- Carries a small obstacle sensor above the roof of a toy quadcopter. Heights are from the bottom of the roof socket; x runs to the tail from the head's axis.
- Roof socket: 11.2 x 9.2 mm with rounded corners, 4.4 mm deep. A 1.7 x 6 mm screw comes up through its floor at x = -2.8. Behind that the floor is open for the lead.
- The sensor's lead has a plug of 5.5 x 3 mm, which must pass from the head into the body.
- Sensor board: 20.4 x 17.6 x 0.8 mm, underside at 16.9 mm.
- Cover: sits over the board with its lower edge at 14.5 mm. Its opening runs from x = -10.8 to 11.4 and is 19 mm wide, with a bulge to 23.6 mm in the middle of each long side. Two 1.7 x 6 mm screws at (6.8, 6.1) and (-6.8, -6.1) come from below through the board into it.
- The head weighs 4.5 g, but the 71 g aircraft may fall 1 m onto it.
- One per aircraft, 100,000 a year.

Mast and floor plate are one ABS injection moulding, because a joint between them would have to carry every blow on the head.

The mast is 11 x 9 mm at its foot, 0.1 mm smaller all round than the socket, and widens slightly upward as draft. Its wall is 1.2 mm. It is hollow from end to end, so the lead's plug drops through. The screw boss stands at the front of the hollow, tied to the front wall by a web, and leaves about 5.3 x 6.6 mm behind it. The plug passes there turned crosswise.

The plate, also 1.2 mm thick, follows the cover's opening with 0.1 mm of play and closes it. Four posts lift the board 2.4 mm above the plate's underside. Two of them are wells for the screws: the heads sink in from below, all but 0.2 mm, and 1.2 mm of plastic under the board takes their pull. That leaves 4 mm of each screw for the cover. The other two posts are plain pins that keep the board level.

The model, in CadQuery:

```python
"""Head base. The bottom of the roof socket is at z = 51; x and y count from the head's axis."""

import math
import cadquery as cq

DRAFT = 1.0  # degrees
PLAY = 0.1  # between mouldings that slip together
SCREW_L = 6
PILOT_D = 1.35
CLEAR_D = 1.9
BOSS_D = 3.5
WELL_D = 3.6
HEAD_L = 25.2
HEAD_W = 21.4
HEAD_BOTTOM = 65.5
HEAD_WALL = 1.2
CHEEK = [(-5.4, 10), (-3.9, 13), (3.9, 13), (5.4, 10)]
MAST_L, MAST_W, MAST_CORNER, MAST_DRAFT = 11, 9, 1.5, 0.6
MAST_FOOT = 51
MAST_SCREW_X = -2.8
HEAD_SCREWS = [(6.8, 6.1), (-6.8, -6.1)]
HEAD_BOARD_Z = 67.9


def both_sides(half):
    """A closed outline from its half on the +y side."""
    return list(half) + [(x, -y) for x, y in reversed(half) if y]


def inset(points, by):
    """A closed outline moved inward, with mitred corners."""
    turn = math.copysign(1, sum(a[0] * b[1] - b[0] * a[1] for a, b in zip(points, points[1:] + points[:1])))
    moved = []
    for a, b, c in zip(points[-1:] + points[:-1], points, points[1:] + points[:1]):
        m, n = (cq.Vector(p[1] - q[1], q[0] - p[0]).normalized() * turn for p, q in ((a, b), (b, c)))
        p = cq.Vector(*b) + (m + n) * (by / (1 + m.dot(n)))
        moved.append((p.x, p.y))
    return moved


def lean(height, draft=DRAFT):
    return abs(height) * math.tan(math.radians(draft))


def oblong(x0, x1, y0, y1):
    return [(x0, y0), (x1, y0), (x1, y1), (x0, y1)]


def drafted(points, z0, z1, draft=DRAFT):
    """An outline drawn from z0 to z1, narrowing by the draft as it goes."""
    ends = [(points, z0), (inset(points, lean(z1 - z0, draft)), z1)]
    return cq.Solid.makeLoft([cq.Wire.makePolygon([(x, y, z) for x, y in ring], close=True) for ring, z in ends], True)


def pin(x, y, z0, z1, d, draft=0.6):
    """A round boss, peg or core pin of diameter d at z0 that narrows toward z1."""
    start, along = cq.Vector(x, y, z0), cq.Vector(0, 0, math.copysign(1, z1 - z0))
    if not draft:
        return cq.Solid.makeCylinder(d / 2, abs(z1 - z0), start, along)
    return cq.Solid.makeCone(d / 2, d / 2 - lean(z1 - z0, draft), abs(z1 - z0), start, along)


def mast_plan(grow=0):
    return cq.Sketch().rect(MAST_L + 2 * grow, MAST_W + 2 * grow).vertices().fillet(MAST_CORNER + grow).reset()


def mast_body(z0, z1, grow=0, draft=MAST_DRAFT):
    """The mast's outline between two heights, grown all round; it widens upward from its foot."""
    plans = [
        mast_plan(grow + (z - MAST_FOOT) * math.tan(math.radians(draft))).moved(cq.Location(cq.Vector(0, 0, z)))
        for z in (z0, z1)
    ]
    return cq.Workplane("XY").placeSketch(*plans).loft(ruled=True)


def head_room():
    """The head's inside, in plan."""
    cheek = [(-4.2, HEAD_W / 2 - HEAD_WALL), (-3.1, CHEEK[1][1] - HEAD_WALL), (3.1, CHEEK[1][1] - HEAD_WALL), (4.2, HEAD_W / 2 - HEAD_WALL)]
    return both_sides([(-HEAD_L / 2 + HEAD_WALL + 0.6, cheek[0][1]), *cheek, (HEAD_L / 2 - HEAD_WALL, cheek[0][1])])


def make_head_base():
    mast = mast_body(MAST_FOOT, HEAD_BOTTOM).faces("<Z").edges().chamfer(0.3)
    base = cq.Workplane(obj=drafted(inset(head_room(), PLAY), HEAD_BOTTOM, HEAD_BOTTOM + HEAD_WALL)).union(mast)

    # The mast is open from end to end beside its screw boss, for the lead's plug; posts under the board
    base = (
        base.cut(mast_body(MAST_FOOT, HEAD_BOTTOM + HEAD_WALL, -HEAD_WALL))
        .union(pin(MAST_SCREW_X, 0, MAST_FOOT + SCREW_L + 0.5, MAST_FOOT, BOSS_D, -0.6))
        .union(drafted(oblong(-MAST_L / 2 + 0.4, MAST_SCREW_X, -BOSS_D / 2 + 0.4, BOSS_D / 2 - 0.4), MAST_FOOT, MAST_FOOT + SCREW_L + 0.5, 0.6))
        .cut(pin(MAST_SCREW_X, 0, MAST_FOOT, MAST_FOOT + SCREW_L - 0.5, PILOT_D))
    )
    for x, y in HEAD_SCREWS:
        base = (
            base.union(pin(x, y, HEAD_BOTTOM + 0.5, HEAD_BOARD_Z, WELL_D + 2.2))
            .cut(pin(x, y, HEAD_BOTTOM, HEAD_BOARD_Z - HEAD_WALL, WELL_D))
            .cut(pin(x, y, HEAD_BOTTOM, HEAD_BOARD_Z, CLEAR_D, 0))
            .union(pin(x, -y, HEAD_BOTTOM + 0.5, HEAD_BOARD_Z, 1.8))
        )
    return base


result = make_head_base()
```
